This piece joins a rover's steering pin to its wheel and holds the drive motor. The datum is where the pin's axis (z, up) crosses the axle (x, outward).

- Pin: ends in a 40 mm disc, 3 thick, top at z = 20, with flats at x = -5.5 and 12.5. M3 threads at x = -1.5 and 8, y = ±15.5.5. The housing above starts at z = 21.
- Gearmotor: 32 mm across, face at x = 40, boss 16 x 2, four M3 on a 26 mm circle. It enters from inside.
- Wheel hub: bearings 10 x 19 x 5 at x = 46 to 51 and 12 x 21 x 5 at x = 61 to 66. The hub's set screw is at x = 55.5.
- Rim: 82.6 mm bore from x = 50, its boss at x = 69.5.

The wheel puts 30 N at x = 69, and 90 on a bump. Dusty. Twelve a year.

One 6061 block, 60 x 40 x 40, with a 34 mm nose, fits inside the rim and ends 3.5 mm short of its boss. The motor's 32.25 bore leaves 3.9 mm at the sides, but only 1.5 where the four 6 mm wells for the pin's screws cut into it.

Both bearing seats and the motor's pilot are bored in one set-up, since hub and motor shaft must share an axis. The inner bearing is a light press and the outer one slides in. Four holes run through the nose to the motor, so flanged screw heads can also hold the outer bearing.

The pin's disc lies in a slot 3 mm deep across the top, whose sides take the steering torque on the flats. Its screws enter from below, before the motor, and bear on 3 mm of metal. Over the bore's crown under 1 mm remains, so the load passes at the sides.

A 4.5 mm hole reaches the set screw. Four blind 6 mm holes lighten the corners.

CAD program (CadQuery, mm):

```python
"""Knuckle."""

import math
import cadquery as cq

KINGPIN_X = 228
FLANGE_X = (-5.5, 12.5)
FLANGE_T = 3
FLANGE_ROOF = 3
FLANGE_SCREWS = [(x, y) for x in (-1.5, 8) for y in (-15.5, 15.5)]
KNUCKLE_X = (220, 280)
KNUCKLE_S = 40
KNUCKLE_HOLES = (6, 38, 31)  # they lighten its corners from inside the rim: diameter, depth, pattern
NOSE_D, NOSE_X, INNER_BEARING_X = 34, 294, 274  # the nose reaches into the rim and holds the outer of the hub's two bearings, 6801 and 6800
MOTOR_FACE_X = 268
MOTOR_D = 32
MOTOR_PCD = 26
MOTOR_BOSS = 16
BEARINGS = {6800: (10, 19, 5), 6801: (12, 21, 5)}  # bore, outside, width
N7 = 0.008

KNUCKLE_IN, KNUCKLE_OUT, NOSE_END, MOTOR_FACE, INNER_SEAT = (x - KINGPIN_X for x in (*KNUCKLE_X, NOSE_X, MOTOR_FACE_X, INNER_BEARING_X))
HUB_SCREW_X = KNUCKLE_OUT + 3.5  # the hub's set screw is reached through a hole in the nose
FLANGE_SLOT, FLANGE_HEADS = (FLANGE_X[0] - 0.03, FLANGE_X[1] + 0.03), KNUCKLE_S / 2 - FLANGE_T - FLANGE_ROOF

half = KNUCKLE_S / 2

body = cq.Workplane("YZ", origin=(KNUCKLE_IN, 0, 0)).rect(KNUCKLE_S, KNUCKLE_S).extrude(KNUCKLE_OUT - KNUCKLE_IN)
nose = cq.Workplane("YZ", origin=(KNUCKLE_OUT, 0, 0)).circle(NOSE_D / 2).extrude(NOSE_END - KNUCKLE_OUT)
flange_slot = (
    cq.Workplane("XY", origin=(sum(FLANGE_SLOT) / 2, 0, half - FLANGE_T))
    .rect(FLANGE_SLOT[1] - FLANGE_SLOT[0], KNUCKLE_S)
    .extrude(FLANGE_T)
)

# motor pocket, boss and bearing seats, as (x, radius) about the axle
motor_r = (MOTOR_D + 0.25) / 2
boss_r = (MOTOR_BOSS + 0.05) / 2
inner_r = (BEARINGS[6800][1] - N7) / 2
clear_r = (BEARINGS[6800][1] + 0.5) / 2
outer_r = BEARINGS[6801][1] / 2
axle_bore = (
    cq.Workplane("XY")
    .polyline([
        (KNUCKLE_IN, 0),
        (KNUCKLE_IN, motor_r + 0.4),
        (KNUCKLE_IN + 0.4, motor_r),
        (MOTOR_FACE, motor_r),
        (MOTOR_FACE, boss_r),
        (INNER_SEAT, boss_r),
        (INNER_SEAT, inner_r),
        (INNER_SEAT + 5, inner_r),
        (INNER_SEAT + 5, clear_r),
        (NOSE_END - 5, clear_r),
        (NOSE_END - 5, outer_r),
        (NOSE_END - 0.3, outer_r),
        (NOSE_END, outer_r + 0.3),
        (NOSE_END, 0),
    ])
    .close()
    .revolve(360, (0, 0, 0), (1, 0, 0))
)

motor_screws = (
    cq.Workplane("YZ", origin=(MOTOR_FACE, 0, 0))
    .polarArray(MOTOR_PCD / 2, 45, 360, 4)
    .circle(3.2 / 2)
    .extrude(NOSE_END - MOTOR_FACE)
)
hub_screw = cq.Workplane("XY", origin=(HUB_SCREW_X, 0, half)).circle(4.5 / 2).extrude(-12)

# corner holes with the drill's point
hole_d, hole_deep, hole_pattern = KNUCKLE_HOLES
drill = (
    cq.Workplane("XZ")
    .polyline([
        (0, 0),
        (hole_d / 2, 0),
        (hole_d / 2, -hole_deep),
        (0, -hole_deep - math.tan(math.radians(20)) * hole_d / 2),
    ])
    .close()
    .revolve(360, (0, 0, 0), (0, 1, 0))
    .val()
)
corner_holes = (
    cq.Workplane("YZ", origin=(KNUCKLE_OUT, 0, 0))
    .rarray(hole_pattern, hole_pattern, 2, 2)
    .eachpoint(lambda loc: drill.moved(loc), useLocalCoordinates=True)
)

# the flange's screws go in from below, before the motor
flange_heads = (
    cq.Workplane("XY", origin=(0, 0, -half))
    .pushPoints(FLANGE_SCREWS)
    .circle(6 / 2)
    .extrude(half + FLANGE_HEADS)
)
flange_screws = (
    cq.Workplane("XY", origin=(0, 0, FLANGE_HEADS))
    .pushPoints(FLANGE_SCREWS)
    .circle(3.3 / 2)
    .extrude(FLANGE_ROOF)
)

result = (
    body.union(nose)
    .cut(flange_slot)
    .cut(axle_bore)
    .cut(motor_screws)
    .cut(hub_screw)
    .cut(corner_holes)
    .cut(flange_heads)
    .cut(flange_screws)
)
```
